Fitters open this flap to reach a servo drive's mains terminals; shut, it keeps fingers off them. x runs from the left edge of the drive's front panel, y back from its front face, z up from its lower edge.

- It lies in a recess 1.8 deep, open to the left, ending at x 28.2 and reaching from z 4.1 to 122.3. Its face is to be flush.
- Hinge: two fixed bars, 2 across, at x 3, y 5.8, free from z 5.8 to 14.2 and from z 112.2 to 120.6. Behind the recess there is 3.2 of room round each, but for the stop.
- Stop: by each bar a fixed ledge runs from x -1, y 7.3 to x 1, y 7.9. The hinge is to meet its front edge at 80°, which keeps the door off the earth screws.
- Keeper: a fixed lip at x 27, ending at y 10.2, reached through a window from x 24.5 to 28.1, 5 high, at z 63.2.
- It opens by 80° with a fingernail, snaps on without tools and stays shut by itself.
- Flame-retardant; 30,000 a year.

Hinge, catch and flap come out of one mould in PC-ABS V0, which bends far enough for snaps and needs no pin or spring.

The plate is 27.4 × 117.6 and fills the recess with 0.3 of gap. A fork 8 wide grips each bar. One prong is solid and takes the load when the door is pushed against its stop. The other is springy, 0.95 thick and about 4.8 long to its lip. The lip gives way by 0.35 as the fork snaps on, a strain of 1.5 × 0.95 × 0.35 / 4.8² = 2.2 %. With two springy prongs, a push at the stop could lever the door off.

The catch is a tab 4 wide and 1.5 thick at the free edge, with a 0.6 nub that passes the keeper's lip. The nub is ramped both ways, so a pull opens it and nothing has to be pressed. A notch 11 long in the free edge gives the nail its hold.

CAD program (CadQuery, mm):

```python
"""Terminal door."""

import cadquery as cq

DOOR_X, DOOR_Z, DOOR_Y = (0.5, 27.9), (4.4, 122), (0, 1.8)
BAR_D, BAR_IN, BAR_BEHIND, FORK_T, FORK_PLAY = 2, 3, 4, 1.2, 0.1  # hinge bars and the forks that snap over them
PRONG_T = 0.95
PRONG_L = 1.9
PRONG_LIP = 0.45
PRONG_SLIT = 0.85
CAM_RISE = 0.3
CATCH_W = 4
CATCH_L = 9
CATCH_T = 1.5
CATCH_NUB = 0.6
CATCH_IN = 1
DOOR_FORKS = ((6, 14), (112.4, 120.4))
DOOR_SEAT = DOOR_Y[1]
DOOR_AXIS = (BAR_IN, DOOR_SEAT + BAR_BEHIND)  # x, y

FORK_HALF = BAR_D / 2 + FORK_T
DOOR_CATCH = (DOOR_X[1] - CATCH_IN, DOOR_SEAT, sum(DOOR_Z) / 2)
CATCH_TIP = CATCH_L + 1.2
CATCH = [(-CATCH_T, 0), (0, 0), (-0.1, CATCH_L - 0.75), (CATCH_NUB, CATCH_L), (-0.1, CATCH_TIP), (0.2 - CATCH_T, CATCH_TIP)]
FORK_MOUTH, PRONG_ROOT = (BAR_D + FORK_PLAY) / 2, 0.2


def fork_section(seat, middle, stiff):
    """Depth y first, then across. The prong on the side stiff is solid and bears the load at the open stop; the other is springy, and its lip snaps over the bar."""
    bar, tip, floor = BAR_BEHIND, BAR_BEHIND + PRONG_L, BAR_BEHIND - BAR_D / 2 - CAM_RISE - 0.1
    back, slit = -FORK_MOUTH - PRONG_T, PRONG_SLIT - FORK_MOUTH
    solid = [(0, FORK_HALF), (tip, FORK_HALF - 0.1), (tip, FORK_MOUTH + 0.2), (tip - 0.6, FORK_MOUTH), (bar - 0.7, FORK_MOUTH - 0.02), (floor, 0.3), (floor, slit), (PRONG_ROOT, slit - 0.05)]
    springy = [(PRONG_ROOT, 0.05 - FORK_MOUTH), (bar + 0.5, -FORK_MOUTH), (bar + 1, PRONG_LIP - FORK_MOUTH), (tip, -FORK_MOUTH - 0.1), (tip, back + 0.1), (0, back)]
    return [(middle + stiff * across, seat + depth) for depth, across in (*solid, *springy)]


door = (
    cq.Workplane("XZ", origin=(sum(DOOR_X) / 2, DOOR_SEAT, sum(DOOR_Z) / 2))
    .placeSketch(cq.Sketch().rect(DOOR_X[1] - DOOR_X[0], DOOR_Z[1] - DOOR_Z[0]).vertices().fillet(0.6))
    .extrude(DOOR_Y[1] - DOOR_Y[0], taper=2)
    .faces("<Y")
    .edges()
    .chamfer(0.3)
)

# nail notch
door = door.cut(
    cq.Workplane(origin=(DOOR_X[1] - 0.8, 0, sum(DOOR_Z) / 2)).box(1.8, DOOR_SEAT, 11, centered=(False, False, True))
)

for z in DOOR_FORKS:
    door = door.union(
        cq.Workplane("XY", origin=(0, 0, z[0]))
        .polyline(fork_section(DOOR_SEAT, DOOR_AXIS[0], -1))
        .close()
        .extrude(z[1] - z[0])
    )

door = door.union(cq.Workplane("XY", origin=DOOR_CATCH).polyline(CATCH).close().extrude(CATCH_W / 2, both=True))

result = door
```
